Carries a drone's camera turret up and down on two guide rods.

- Datum: the turret's pan axis, y toward the rods.
- Rods: 8 mm, at (±70, 111). Their flanged bushes hang below, each on two M3 screws 12 mm either side of the rod.
- Lead screw: 8 mm, at (0, 111). Its nut hangs below on M3 screws at x ±8.
- Pan motor below: four M3 on a 44 mm circle, screwed from above; leads come up through its hollow shaft.
- Rain shield below: M3 screws from beneath at (±34, −44) and (0, 58).
- A fixed frame stands 23 mm behind the rods' axis.
- Load: 8 kg on the pan axis, 3 g in gusts. Travel 155 mm.
- 50 a year; every gram counts.

Everything bolts to one plane, so a flat plate does the job: 6 mm aluminium, laser-cut, then drilled and tapped. Six millimetres also has room for twelve turns of M3 thread, so no nuts are needed.

The load hangs 111 mm ahead of the rods, and the plate works as a short cantilever. Two windows take out metal beside a 24 mm centre web, which also holds the shield's rear screw. The narrowest section runs through that screw's hole, 58 mm from the pan axis, and keeps about 38 mm of width. At 3 g it sees 235 N × 58 mm = 13.6 N m, or 13,600 / (38 × 6² / 6) = 60 MPa, well below yield.

At the rods the plate widens to 178 mm to take the bush screws. Its back edge stops 16 mm behind the rods' axis, 7 mm short of the frame. The rod holes are 10 mm, so only the bushes guide. A 22 mm hole passes the turret's leads.

The part in FreeCAD (millimetres):

```python
"""Carriage."""

import math

import FreeCAD as App
import Part
from FreeCAD import Vector

TURRET_Y = -400
PAN_PCD = 44
LIFT_Y = -289
LIFT_ROD_X = 70
LIFT_ROD_D = 8
CARRIAGE_T = 6
BUSH_SCREW = 12
NUT_SCREW = 8
CLEAR = {2: 2.4, 2.5: 2.9, 3: 3.4, 4: 4.5, 5: 5.5, 6: 6.6}


def holes(d, points, z0, z1):
    return [Part.makeCylinder(d / 2, z1 - z0, Vector(x, y, z0)) for x, y in points]


def prism(points, start, end, r=0):
    corners = [Vector(x, y, start) for x, y in points]
    outline = Part.makePolygon(corners + corners[:1])
    solid = Part.Face(outline).extrude(Vector(0, 0, end - start))
    if r:
        upright = [e for e in solid.Edges if abs(e.Vertexes[0].Z - e.Vertexes[-1].Z) > 0.001]
        solid = solid.makeFillet(r, upright)
    return solid


def circle_of(pcd, count=4, start=45):
    return [(pcd / 2 * math.cos(a), pcd / 2 * math.sin(a)) for a in (math.radians(start + 360 * k / count) for k in range(count))]


DRUM_SCREWS = ((-34, -44), (34, -44), (0, 58))
LIFT_RODS = ((LIFT_ROD_X, 0), (-LIFT_ROD_X, 0))
LIFT_ARM = LIFT_Y - TURRET_Y  # from the pan axis to the rods

t, x, y = CARRIAGE_T, LIFT_ROD_X + BUSH_SCREW + 7, LIFT_ARM
plate = prism([(-44, -54), (44, -54), (50, y - 50), (x, y - 16), (x, y + 16), (-x, y + 16), (-x, y - 16), (-50, y - 50)], 0, t, r=8)

window = prism([(12, 38), (40, 38), (42, y - 44), (52, y - 18), (12, y - 18)], 0, t, r=6)
cuts = [window, window.mirror(Vector(0, 0, 0), Vector(1, 0, 0))]
cuts += holes(22, [(0, 0)], 0, t)
cuts += holes(CLEAR[3], circle_of(PAN_PCD), 0, t)
cuts += holes(LIFT_ROD_D + 2, [(rx, y) for rx, _ in LIFT_RODS], 0, t)
cuts += holes(10.5, [(0, y)], 0, t)
cuts += holes(3, [*DRUM_SCREWS, *((rx + s * BUSH_SCREW, y) for rx, _ in LIFT_RODS for s in (1, -1)), (NUT_SCREW, y), (-NUT_SCREW, y)], 0, t)

result = plate.cut(cuts)
Part.show(result)
```
